Background: a rail wraps each end of a mobile robot at floor level and carries its rubber switching edge.

Requirements, from the floor at the robot's centre (X towards this end, Z up):
- It lies on a plastic cover whose outline at Z 24 has straight sides at Y ±315, corners of radius 140 and a nose of radius 425 with its tip at X 508. The wall leans in 3° above that. The sides are then trimmed upright to Y ±313.5, which takes off 1.5 at Z 24 and runs out at Z 53. The rail is glued to the cover.
- Below Z 67 the wheel arches end by X 111; a panel window starts at Z 70.
- Six M5 screws at Z 58: X 156 and 266 on both sides, and ±16° round the nose.
- The switching edge is 16.6 high and 10 thick, is glued in at Z 30.2 to 46.8 and ends at X 130. Its socket sits in a round stub, 11 thick, that points back through the rail at the tip of the nose, Z 38.5.
- It must back the edge against a 780 N push.
- 600 a year, indoors, in full view.

The section is the same all the way round, about 1.2 m long, so I extrude it in 6063 and bend it while soft round the corners and the nose. It is then aged to T6, drilled and anodised. Bent sheet could not give the low lips that keep the edge in line; glue holds it in.

The rail is 42 mm high, from Z 24 to 66, and stays below the panel window. Its back leans 3° with the cover, so it lies flat against the wall round the corners and the nose. Along the trimmed sides a gap opens below Z 53, to 1.65 mm at the foot, and the glue must fill it. A groove 17 mm high takes the 16.6 mm edge between lips 2.5 and 2 mm deep. The metal behind the groove is about 2.7 to 3.6 mm thick, and the cover supports it from behind, on the sides through that glue.

Above the groove the face steps back, and the six 5.5 mm screw holes sit there, clear of the rubber. The rail starts at X 112, just ahead of the arch. One 12 mm hole passes the edge's stub.

The part in CadQuery (millimetres):

```python
"""Bumper rail."""

from math import asin, cos, degrees, radians, sin, tan
import cadquery as cq


def polar(r, angle, about=(0, 0)):
    return (about[0] + r * cos(radians(angle)), about[1] + r * sin(radians(angle)))


SIDES = (-1, 1)  # right, left
CLEAR = {3: 3.4, 4: 4.5, 5: 5.5, 6: 6.6, 8: 9, 10: 11}
BODY_PLAN = (508, 425, 315, 140)  # nose, nose radius, half width, corner radius
NOSE, NOSE_R, HALF_W, CORNER_R = BODY_PLAN
NOSE_CENTRE = (NOSE - NOSE_R, 0)
CORNER_FROM = degrees(asin((HALF_W - CORNER_R) / (NOSE_R - CORNER_R)))
CORNER_CENTRE = polar(NOSE_R - CORNER_R, CORNER_FROM, NOSE_CENTRE)
SKIRT_Z = 24
DRAFT = 3
SKIN_PLAY = 0.15
RAIL_TOP = 66
RAIL_FROM_X = 112
RAIL_SCREW_Z = 58
RAIL_SECTION = [(SKIN_PLAY, SKIRT_Z), (5, SKIRT_Z), (5, 30), (2.5, 30), (2.5, 47), (4.5, 47), (4.5, 49), (1.5, 52), (1.5, RAIL_TOP),
                (SKIN_PLAY - (RAIL_TOP - SKIRT_Z) * tan(radians(DRAFT)), RAIL_TOP)]
RAIL_SIDE_SCREWS, RAIL_NOSE_SCREW = (156, 266), 16  # x along the side; degrees round the nose
EDGE_SOCKET_Z, EDGE_SOCKET_HOLE = 38.5, 12


def facing(angle, reach, z, about=(0, 0)):
    """An upright plane that looks out at this angle in plan; its y is up."""
    return cq.Plane((*polar(reach, angle, about), z), xDir=(*polar(1, angle + 90), 0), normal=(*polar(1, angle), 0))


def rail_screw_planes():
    """On the skirt's outline, at each screw of a bumper rail."""
    planes = [facing(s * 90, HALF_W, RAIL_SCREW_Z, (x, 0)) for s in SIDES for x in RAIL_SIDE_SCREWS]
    planes += [facing(s * RAIL_NOSE_SCREW, NOSE_R, RAIL_SCREW_Z, NOSE_CENTRE) for s in SIDES]
    return planes


def round_the_end(section, from_x):
    """Carries a section (out from the skirt, z) from one side round the nose to the other."""
    start = cq.Plane((*polar(NOSE_R, -CORNER_FROM, NOSE_CENTRE), 0), xDir=(*polar(1, -CORNER_FROM), 0),
                     normal=(*polar(1, -CORNER_FROM - 90), 0))
    body = cq.Workplane(start).polyline(section).close().revolve(2 * CORNER_FROM, (-NOSE_R, 0), (-NOSE_R, 1))
    for side in SIDES:
        start = cq.Plane((CORNER_CENTRE[0], side * HALF_W, 0), xDir=(0, side, 0), normal=(side, 0, 0))
        profile = cq.Workplane(start).polyline(section).close()
        corner = profile.revolve(90 - CORNER_FROM, (-CORNER_R, 0), (-CORNER_R, -side), combine=False)
        straight = (
            cq.Workplane(start)
            .polyline(section)
            .close()
            .extrude(-side * (CORNER_CENTRE[0] - from_x))
        )
        body = body.union(corner).union(straight)
    return body


result = round_the_end(RAIL_SECTION, RAIL_FROM_X)
for plane in rail_screw_planes():
    result = result.cut(cq.Workplane(plane).circle(CLEAR[5] / 2).extrude(5, both=True))
result = result.cut(
    cq.Workplane("YZ", origin=(NOSE, 0, EDGE_SOCKET_Z)).circle(EDGE_SOCKET_HOLE / 2).extrude(10, both=True)
)
```
